This is the lower half of a 113 g toy quadcopter's X-shaped body, needed 100,000 times a year; it carries four rotor drives, a control board and a battery, and meets the upper half, with its fourteen 3.1 mm screw bosses, at a flat seam. From the middle of the flat belly, the seam is 15 mm up and the rotor axes stand at 83 mm both ways; each drive reaches down through its arm, 12.8 mm in radius round the rotor axis and 6.8 mm round a motor 11.1 mm further in, and hangs on a 0.8 mm wide flange 11.2 mm up. The board has holes on a 31 mm square, 17.5 mm up, and the 25.5 x 45 x 9 mm battery leaves downward past a door whose 1.8 mm pivots lie 20.8 mm to one side and 1.9 mm below the belly. Each drive is also screwed from below, 21.4 mm in from its rotor axis. The shell also takes four 22 x 9 mm lamps, 75.5 mm out along the arms, with their 1 mm wide flanges 10.3 mm up; two skids, with pegs 24.6 mm to each side and 26 mm fore and aft, and screws at 28.6 and 31.4 mm; an 8.6 x 4.6 x 4.5 mm slide switch, 31.9 mm back and level with the seam; and the camera's 3.4 x 5.6 x 6 mm socket, 21 mm to the hinge's side and 0.9 mm up.

The shell must place everything and weigh little, so it is injection moulded in ABS with 0.9 mm walls. The melt enters in the middle of the battery bay's roof, equally far from all four pods. The path to a pod's tip is at least 132 mm, nearly 150 wall thicknesses, which argues against a thinner wall.

Round each drive's opening stands a collar that gives the flange about 0.7 mm of ledge. Ribs in the bay leave about 0.5 mm on each side of the battery. Four posts carry the board. The gate's stub stands under it and is drilled back to end 2 mm below.

Two hooks take the door's pivots. They open toward the bay, so a shut door can't slip out of them, and the mould needs no slide. Fourteen sleeves, each with a recess 1 mm deep, locate the upper half's screw bosses.

The model, in build123d:

```python
"""Lower shell. Heights are above the floor, with the belly at 31; the front is toward -y."""

import math
from functools import cache
from build123d import *

ROTOR_PITCH = 166
REACH = ROTOR_PITCH / math.sqrt(2)
ARM_ANGLES = (315, 45, 135, 225)  # front left, rear left, rear right, front right
SEAM, BELLY, POD_TOP, POD_BOTTOM, DECK = 46, 31, 54, 40, 63
WALL = 0.9  # the thinnest ABS that fills these shells
DRAFT = 0.8
POD_R, POD_TOP_R, POD_BOTTOM_R = 15.2, 11, 14
POD_TURNS = (90, 60, 30, 0)
on_pod = lambda r, *more: [(REACH + r * math.cos(math.radians(a)), r * math.sin(math.radians(a)), *more) for a in POD_TURNS]
RIM = [(25.8, 25.8), (33, 20.8), (42, 17.6), (52, 15.4), (62, 13.7), (72, 12.1), (83, 10.6), (92, 10), (100, 11), (108.5, 13.7), *on_pod(POD_R)]
TOP_EDGE = [(19.1, 19.1, DECK, 0.88, 0.8), (27, 13, 62.4, 0.87, 0.8), (38, 8.2, 61.4, 0.86, 0.8), (50, 5, 60.3, 0.86, 0.8), (61, 3, 59.2, 0.87, 0.83),
            (71.5, 1.6, 57.9, 0.9, 0.9), (83, 1.2, 56.2, 0.92, 0.96), (92, 1.8, 54.8, 0.94, 1), (101, 4.5, POD_TOP, 0.95, 1), (110, 8.9, POD_TOP, 0.94, 1),
            *on_pod(POD_TOP_R, POD_TOP, 0.93, 1)]
RIDGE = [(36.3, 64.4), (41, 63.8), (47, 62.9), (54, 61.8), (62.5, 60.2), (72, 58.3), (83, 56.3), (92, 54.8), (101, POD_TOP)]
FACET_STEP, FACET_STEP_W = (0, 0.3, 0.4, 0.4, 0.4, 0.3), (0.2, 0.5)  # how far the facets stand above the flank at each station; its width at the waist and along the arm
BELLY_EDGE = [(21.6, 21.6, BELLY, 0.76, 0.68), (30, 15.6, BELLY, 0.78, 0.7), (40, 11, BELLY, 0.8, 0.75), (50, 7.2, BELLY, 0.84, 0.82), (60.5, 5.5, 34, 0.87, 0.88),
              (71, 5.2, 37.4, 0.88, 0.92), (83, 5.6, 39.3, 0.88, 0.92), (92, 6.6, POD_BOTTOM, 0.88, 0.9), (100.3, 8.8, POD_BOTTOM, 0.85, 0.8),
              (109, 12.3, POD_BOTTOM, 0.82, 0.7), *on_pod(POD_BOTTOM_R, POD_BOTTOM, 0.8, 0.65)]
BELLY_FLAT_TO, BELLY_POD_FROM = 3, 7  # the stations between which the keel rises
VENT_COUNT = 4
SKID_PEG = (24.6, 26)
SKID_SCREW = (28.6, 31.4)
MODULE = 0.3
PINION_TEETH = 10
GEAR_TEETH = 64
CENTRES = MODULE * (PINION_TEETH + GEAR_TEETH) / 2
RING_R = 12.8
RING_TAIL_R = 6.8
ROOF_Z = 42.2
FLANGE = 0.8
TAIL_SCREW_X = -21.4
TAIL_END = -25.3
SCREW_L = 5
PILOT_D = 1.1
CLEAR_D = 1.6
HEAD_ROOM_D = 3
SCREW_SEAT = 1
BOSS_D, TUBE_D, SPIGOT, PEG_D, PEG_BOSS_D, PLAY, SLIP = 3.1, 5.2, 1, 1.7, 3.7, 0.1, 0.2
ARM_SCREWS = [(55.5, 0, SEAM + 1.5), (96, 5.4, SEAM), (96, -5.4, SEAM)]  # x, y, and the height at which the bosses meet
WAIST_SCREWS = [(s * 28.5, 0, SEAM + 1.5) for s in (1, -1)]
LEAD_SLOT_W, LEAD_SLOT_H, COMB_SLOT_Y, COMB_TOP = 1, 3, 4, 45.6  # slots that keep the arms' leads away from the bosses
LAMP_X = 75.5
LAMP_L = 22
LAMP_W = 9
LAMP_SEAT = 41.3
BELLY_VENT_AT, BELLY_VENT_STEP, BELLY_VENT_SIZE, BELLY_VENT_SLANT = (54.8, 9.7), (3.2, -0.3), (3.8, 1.4), 125
CELL, CELL_Y, CELL_PLAY = (25.5, 45, 9), -4.3, 0.6  # a 902543 pouch with its protection strip and tape
PAD = (22, 37, 2)
PAD_SQUEEZE = 0.65
BAY_HALF = 17.5
BAY_FRONT = -27.5
BAY_REAR = 28.5
BAY_RIBS = (-21.5, 13)
CELL_STOP = (-4, 8)
DOOR_T = 1
DOOR_TOP = BELLY + DOOR_T
CELL_Z = DOOR_TOP + PAD[2] - PAD_SQUEEZE
BAY_ROOF = CELL_Z + CELL[2]
ROOF_SLOTS = [(-12.5, 12.5, -24, -4.5), (-12.5, 12.5, 4.5, 16.5), (1, 16.5, 21, 27.6)]  # x0, x1, y0, y1; the battery lead drops through the last
ROOF_BAR, SPRUE_D = (6, 2), 3.2  # the sprue's stub stands in the middle, on a thicker bar that leads the melt out
SPRUE_DRILL_D, SPRUE_GAP, DRILL_POINT = 4, 2, 0.3  # the stub is drilled back, clear of the flight board and its gyro; a drill's point is 0.3 d long
HINGE_X = 20.8
HINGE_Z = 29.1
PIVOT_D = 1.8
HOOK = (14.2, 18.2)
HOOK_T = 1
HOOK_LIP = 0.55
LATCH_TIP = 7
BARB_W = 3
LEDGE_TOP = BELLY + 1
SOCKET_WALL = 0.6
JACK_X = 21
JACK = (3.4, 5.6, 6)
JACK_Z = BELLY + WALL
SWITCH, SWITCH_Y, KNOB, KNOB_Z, SWITCH_TRAVEL = (8.6, 4.6, 4.5), 31.9, 2, 44.4, 2
BOARD_T = 0.8
BOARD_Z = 48.5
BOARD_HOLES = 31
ARMS = [Rot(0, 0, a) for a in ARM_ANGLES]
PODS = [arm * Pos(REACH, 0, 0) for arm in ARMS]
SHELL_SCREWS = [tuple((arm * Pos(*s)).position) for arm in ARMS for s in ARM_SCREWS] + WAIST_SCREWS
CORNERS = [(1, -1), (1, 1), (-1, 1), (-1, -1)]  # in the order of the arms
LOW = (Align.CENTER, Align.CENTER, Align.MIN)


def post(x, y, d, tip, root, draft=DRAFT):
    """A boss, peg or cored hole: d across at its tip, and wider toward its root."""
    wide = d / 2 + abs(root - tip) * math.tan(math.radians(draft))
    plane = Plane((x, y, tip), z_dir=(0, 0, root - tip))
    return Solid.make_cone(d / 2, wide, abs(root - tip), plane) if draft else Solid.make_cylinder(d / 2, abs(root - tip), plane)


def drafted(face, root, tip, draft=DRAFT):
    """The face at height root, drawn to height tip and narrowing on the way."""
    solid = Solid.extrude_taper(face, (0, 0, abs(tip - root)), draft) if draft else Solid.extrude(face, (0, 0, abs(tip - root)))
    return Pos(0, 0, root) * (solid if tip > root else solid.mirror(Plane.XY))


def rib(x0, x1, y0, y1, tip, root, draft=DRAFT):
    """A rib or pocket of that plan at its tip, and wider toward its root."""
    more = 2 * abs(root - tip) * math.tan(math.radians(draft))
    return drafted(Pos((x0 + x1) / 2, (y0 + y1) / 2) * Face.make_rect(abs(x1 - x0) + more, abs(y1 - y0) + more), root, tip, draft)


def well(x, y, size, wall, tip, root, draft=DRAFT):
    """The seat of a socket of that size or, with a wall, the collar round it."""
    return rib(x - size[0] / 2 - wall, x + size[0] / 2 + wall, y - size[1] / 2 - wall, y + size[1] / 2 + wall, tip, root, draft)


def comb(x, ys, top, root):
    """A cross rib with a slot for a pair of leads at each y."""
    half = max(ys) + LEAD_SLOT_W / 2 + WALL + 0.1
    slits = [rib(x - 1, x + 1, y - LEAD_SLOT_W / 2, y + LEAD_SLOT_W / 2, top - LEAD_SLOT_H, top + 1) for y in ys]
    return rib(x - WALL / 2, x + WALL / 2, -half, half, top, root, 0.5).cut(*slits)


def oblong(length, width):
    with BuildSketch() as sketch:
        SlotOverall(length, width)
    return sketch.face()


def teardrop(more=0):
    """The plan of a drive: round the gear, with a tail round the motor."""
    big, small = RING_R + more, RING_TAIL_R + more
    sin = (big - small) / CENTRES
    cos = math.sqrt(1 - sin * sin)
    a, b = (-big * sin, big * cos), (-CENTRES - small * sin, small * cos)
    c, d = (b[0], -b[1]), (a[0], -a[1])
    outline = [Edge.make_three_point_arc(d, (big, 0), a), Edge.make_line(a, b), Edge.make_three_point_arc(b, (-CENTRES - small, 0), c), Edge.make_line(c, d)]
    return Face(Wire(outline))


def at_each(places, *solids):
    return [place * solid for place in places for solid in solids]


def rates(points, steps):
    """The slope of a smooth curve at each station: square to the two planes of symmetry at its ends, and level where its height stands still."""
    slopes = [(b - a) / h for a, b, h in zip(points, points[1:], steps)]
    found = [Vector(1, -1, 0).normalized() * slopes[0].length]
    for p, q, g, h in zip(slopes, slopes[1:], steps, steps[1:]):
        mean = (p * h + q * g) / (g + h)
        found.append(Vector(mean.X, mean.Y, 2 * p.Z * q.Z / (p.Z + q.Z) if p.Z * q.Z > 1e-9 else 0))
    return found + [Vector(0, -slopes[-1].length, 0)]


def spans(points, steps):
    """That curve as one cubic Bezier span from each station to the next."""
    slopes = rates(points, steps)
    return [[a, a + p * h / 3, b - q * h / 3, b] for a, b, p, q, h in zip(points, points[1:], slopes, slopes[1:], steps)]


@cache
def skin(side, inset=0):
    """The X above (1) or below (-1) the seam, inset by a wall for the room inside. A flank is swept along three guides: rim, shoulder and edge."""
    rows, up = (TOP_EDGE if side > 0 else BELLY_EDGE), Vector(0, 0, side)
    rim, edge = [Vector(x, y, SEAM) for x, y in RIM], [Vector(*row[:3]) for row in rows]
    shoulder = [Vector(e.X + (r.X - e.X) * full, e.Y + (r.Y - e.Y) * full, SEAM + (e.Z - SEAM) * high) for r, e, (*_, full, high) in zip(rim, edge, rows)]
    steps = [(b - a).length for a, b in zip(rim, rim[1:])]
    low = [(s - r).cross(t).normalized() * side for r, s, t in zip(rim, shoulder, rates(rim, steps))]
    high = [(e - s).cross(t).normalized() * side for s, e, t in zip(shoulder, edge, rates(edge, steps))]
    rim = [p - Vector(n.X, n.Y, 0) * inset / (1 - n.Z**2) for p, n in zip(rim, low)]
    shoulder = [p - (m + n) * inset / (1 + m.dot(n)) for p, m, n in zip(shoulder, low, high)]
    edge = [p - (n + up) * inset / (1 + n.dot(up)) for p, n in zip(edge, high)]
    guides = [spans(points, steps) for points in (rim, shoulder, edge)]

    first, last = (0, len(RIDGE) - 1) if side > 0 else (BELLY_FLAT_TO, BELLY_POD_FROM)
    flank = [Face.make_bezier_surface(list(patch)) for patch in zip(*guides)]
    brink = guides[2][first:last]
    if side > 0:
        spine = [Vector(x, 0, z - inset * 1.04) for x, z in RIDGE[:-1]] + [Vector(edge[last].X, 0, edge[last].Z)]
        spine = [[a, a + (b - a) / 3, b - (b - a) / 3, b] for a, b in zip(spine, spine[1:])]
        # A small step lifts the facets above the flank, and fades out at the waist and the neck
        shifts = [Vector(-1, -1) * FACET_STEP_W[0], *(Vector(0, -FACET_STEP_W[1], rise) for rise in FACET_STEP[1:] + (0,) * len(edge))]
        brink = spans([p + shift for p, shift in zip(edge, shifts)], steps)[:last]
        flank += [Face.make_bezier_surface(list(patch)) for patch in zip(guides[2], brink)]
    else:
        spine = [[Vector(p.X, 0, p.Z) for p in span] for span in brink]
    flank += [Face.make_bezier_surface(list(patch)) for patch in zip(brink, spine)]

    both = lambda shapes: [*shapes, *(shape.mirror(Plane.XZ) for shape in shapes)]
    curves = lambda some: [Edge.make_bezier(*span) for span in some]
    neck = [spine[-1][-1], brink[-1][-1], edge[last]] if side > 0 else [spine[-1][-1], edge[last]]
    arm = both(flank) + [Face(Wire(both([*(Edge.make_line(a, b) for a, b in zip(neck, neck[1:])), *curves(guides[2][last:])])))]
    if side > 0:
        waist = brink[0][0]
        across = Vector(waist.X, -waist.Y, waist.Z)
        arm.append(Face(Wire.make_polygon([waist, spine[0][0], across])))
        middle = [Edge.make_line(waist, across)]
    else:
        middle = both([*curves(guides[2][:first]), Edge.make_line(edge[first], spine[0][0])])
    lids = [Face(Wire(at_each(ARMS, *outline))) for outline in (middle, both(curves(guides[0])))]
    return Solid(Shell(at_each(ARMS, *arm) + lids)).fix()


def slots(at, step, size, slant, count, root, tip):
    """A row of vent slots in each flank of an arm."""
    row = [Pos(at[0] + k * step[0], at[1] + k * step[1]) * Rot(0, 0, slant) * drafted(oblong(*size), root, tip, 0.6) for k in range(count)]
    return row + [slot.mirror(Plane.XZ) for slot in row]


SKID_PEGS = [(sx * SKID_PEG[0], sy * SKID_PEG[1]) for sx, sy in CORNERS]
SKID_SCREWS = [(sx * SKID_SCREW[0], sy * SKID_SCREW[1]) for sx, sy in CORNERS]
BOARD_SCREWS = [(sx * BOARD_HOLES / 2, sy * BOARD_HOLES / 2) for sx, sy in CORNERS]
LAMPS = [arm * Pos(LAMP_X, 0, 0) for arm in ARMS]
TAIL_SCREWS = [tuple((pod * Pos(TAIL_SCREW_X, 0, ROOF_Z)).position) for pod in PODS]
CRADLE_R = PIVOT_D / 2 + PLAY
BAY_LEAN = (BAY_ROOF - BELLY) * math.tan(math.radians(DRAFT))


def bay(wall=0):
    half = BAY_HALF - BAY_LEAN + wall
    return rib(-half, half, BAY_FRONT + BAY_LEAN - wall, BAY_REAR - BAY_LEAN + wall, BAY_ROOF + wall, BELLY - 1)


@cache
def lower_form():
    """The skin, with two hooks for the door's pivots. They open toward the bay, so the shut door can't leave them."""
    r, top = CRADLE_R + HOOK_T, BELLY - HINGE_Z + WALL / 2
    with BuildPart() as hooks:
        with BuildSketch(Plane.XZ.offset(-HOOK[0])):
            with Locations((HINGE_X, HINGE_Z)):
                Polygon((-r + 0.1, -r), (r - 0.7, -r), (r, 0.7 - r), (r + 0.2, top), (0, top), (0, 0), (-r, 0), align=None)
        mirror(extrude(amount=HOOK[1] - HOOK[0], dir=(0, 1, 0)), Plane.XZ)
    with BuildPart() as part:
        add(skin(-1))
        add(hooks.part)
    return part.part


@cache
def lower_bosses():
    half, depth, high = (size / 2 for size in SWITCH)
    with BuildPart() as part:
        add([bay(WALL), *(post(x, y, BOSS_D + 0.2, BOARD_Z, BELLY) for x, y in BOARD_SCREWS)])
        add([post(x, y, TUBE_D, z + SPIGOT, BELLY) for x, y, z in SHELL_SCREWS])
        add([post(x, y, BOSS_D, BELLY + SCREW_L - 1, BELLY) for x, y in SKID_SCREWS])
        add([post(x, y, PEG_BOSS_D + PLAY, BELLY + 3, BELLY) for x, y in SKID_PEGS])
        add(at_each(LAMPS, drafted(oblong(LAMP_L + 2.4, LAMP_W + 2.4), BELLY, LAMP_SEAT)))
        add(at_each(PODS, drafted(teardrop(FLANGE + 1.6), POD_BOTTOM, ROOF_Z, 0)))
        add(at_each(PODS, rib(TAIL_END, -CENTRES - RING_TAIL_R, -ARM_SCREWS[1][1] + 1, ARM_SCREWS[1][1] - 1, ROOF_Z, POD_BOTTOM)))
        add(at_each(ARMS, comb(ARM_SCREWS[0][0], (COMB_SLOT_Y, -COMB_SLOT_Y), COMB_TOP, BELLY)))
        add(rib(-BAY_HALF, BAY_HALF, -ROOF_BAR[0] / 2, ROOF_BAR[0] / 2, BAY_ROOF + ROOF_BAR[1], BAY_ROOF))
        add(post(0, 0, SPRUE_D, BOARD_Z, BAY_ROOF))
        add(well(JACK_X, 0, JACK, WALL + SLIP, JACK_Z + JACK[2] / 2, BELLY))
        add([rib(s * (half - 0.5), s * (half + 1), BAY_REAR - 0.3, SWITCH_Y + 6, SEAM - 0.5, BELLY) for s in (1, -1)])
        # Seats and pilot holes
        add(well(JACK_X, 0, JACK, SLIP / 2, JACK_Z, JACK_Z + JACK[2]), mode=Mode.SUBTRACT)
        add([post(x, y, BOSS_D + SLIP, z, z + SPIGOT + 1) for x, y, z in SHELL_SCREWS], mode=Mode.SUBTRACT)
        add([post(x, y, PILOT_D, BOARD_Z - SCREW_L + BOARD_T - 0.7, BOARD_Z, 0) for x, y in BOARD_SCREWS], mode=Mode.SUBTRACT)
        add(rib(-half - SLIP / 2, half + SLIP / 2, BAY_REAR + WALL - 0.2, SWITCH_Y + depth + SLIP / 2, SEAM - 2 * high, SEAM + 1), mode=Mode.SUBTRACT)
    return part.part


@cache
def lower_notches():
    """What the core forms through the walls: the latch's ledge, the slot of the switch's knob, and the cradles and lips of the hooks."""
    reach = (KNOB + SWITCH_TRAVEL) / 2 + 2 * SLIP
    mouth, lip, top = -CRADLE_R - HOOK_T - 0.1, HOOK_LIP - CRADLE_R, BELLY - HINGE_Z + WALL + 0.5
    with BuildPart() as cradles:
        with BuildSketch(Plane.XZ.offset(-HOOK[0])):
            with Locations((HINGE_X, HINGE_Z)):
                Polygon((mouth, -CRADLE_R - 0.1), (-CRADLE_R - 0.1, lip), (0, lip), (CRADLE_R, 0), (CRADLE_R + 0.05, top), (mouth, top), align=None)
                Circle(CRADLE_R)
        mirror(extrude(amount=HOOK[1] - HOOK[0], dir=(0, 1, 0)), Plane.XZ)
    return [rib(-BAY_HALF - WALL - 1, -BAY_HALF + 0.3, LATCH_TIP - BARB_W - 1, LATCH_TIP + 1, LEDGE_TOP, BAY_ROOF + WALL + 1),
            rib(-reach, reach, SWITCH_Y + 2, SWITCH_Y + 6, KNOB_Z - KNOB / 2 - 0.3, SEAM), *cradles.solids()]


@cache
def lower_room():
    with BuildPart() as part:
        add(skin(-1, WALL))
        add(lower_bosses(), mode=Mode.SUBTRACT)
        add(lower_notches())
    return part.part


@cache
def tall_bosses():
    """What of the bosses stands above the seam."""
    with BuildPart() as part:
        add(lower_bosses())
        split(bisect_by=Plane.XY.offset(SEAM), keep=Keep.TOP)
    return part.part


@cache
def bay_pocket():
    """The bay, less the ribs that locate the cell and stop the door, with the slots in its roof."""
    side, end = CELL[0] / 2 + CELL_PLAY, CELL_Y + CELL[1] / 2 + CELL_PLAY
    with BuildPart() as part:
        add(bay())
        add([rib(sx * side, sx * (BAY_HALF + 1), y - WALL / 2, y + WALL / 2, DOOR_TOP, BAY_ROOF + 1) for sx in (1, -1) for y in BAY_RIBS], mode=Mode.SUBTRACT)
        add(rib(*CELL_STOP, end, end + WALL, BAY_ROOF - 4, BAY_ROOF + 1), mode=Mode.SUBTRACT)
        add([rib(*slot, BAY_ROOF + WALL, BAY_ROOF - 0.5) for slot in ROOF_SLOTS])
    return part.part


@cache
def lower_openings():
    under = BELLY - 1
    heads = [post(x, y, HEAD_ROOM_D, z - SCREW_SEAT, under).fuse(post(x, y, CLEAR_D, z, z - SCREW_SEAT, 0)) for x, y, z in SHELL_SCREWS + TAIL_SCREWS]
    skids = [post(x, y, PILOT_D, BELLY + SCREW_L - 1, under, 0) for x, y in SKID_SCREWS] + [post(x, y, PEG_D + SLIP, BELLY + 3, under, 0) for x, y in SKID_PEGS]
    jack = well(JACK_X, 0, JACK, SLIP - SOCKET_WALL, JACK_Z, BELLY - 0.5)  # its socket stands on a ledge round this hole
    lamp = drafted(oblong(LAMP_L + 0.4, LAMP_W + 0.4), under, LAMP_SEAT)
    drive = drafted(teardrop(0.15), POD_BOTTOM - 1, ROOF_Z)
    vents = slots(BELLY_VENT_AT, BELLY_VENT_STEP, BELLY_VENT_SIZE, BELLY_VENT_SLANT, VENT_COUNT, under, SEAM - 1)
    return [bay_pocket(), jack, *heads, *skids, *at_each(LAMPS, lamp), *at_each(PODS, drive), *at_each(ARMS, *vents)]


with BuildPart() as shell:
    add(lower_form())
    add(lower_room(), mode=Mode.SUBTRACT)
    add(tall_bosses())
    add(lower_openings(), mode=Mode.SUBTRACT)
    with Locations((0, 0, BOARD_Z - SPRUE_GAP)):
        Cylinder(SPRUE_DRILL_D / 2, SPRUE_GAP, align=LOW, mode=Mode.SUBTRACT)
        Cone(0, SPRUE_DRILL_D / 2, DRILL_POINT * SPRUE_DRILL_D, align=(Align.CENTER, Align.CENTER, Align.MAX), mode=Mode.SUBTRACT)

result = shell.part
```
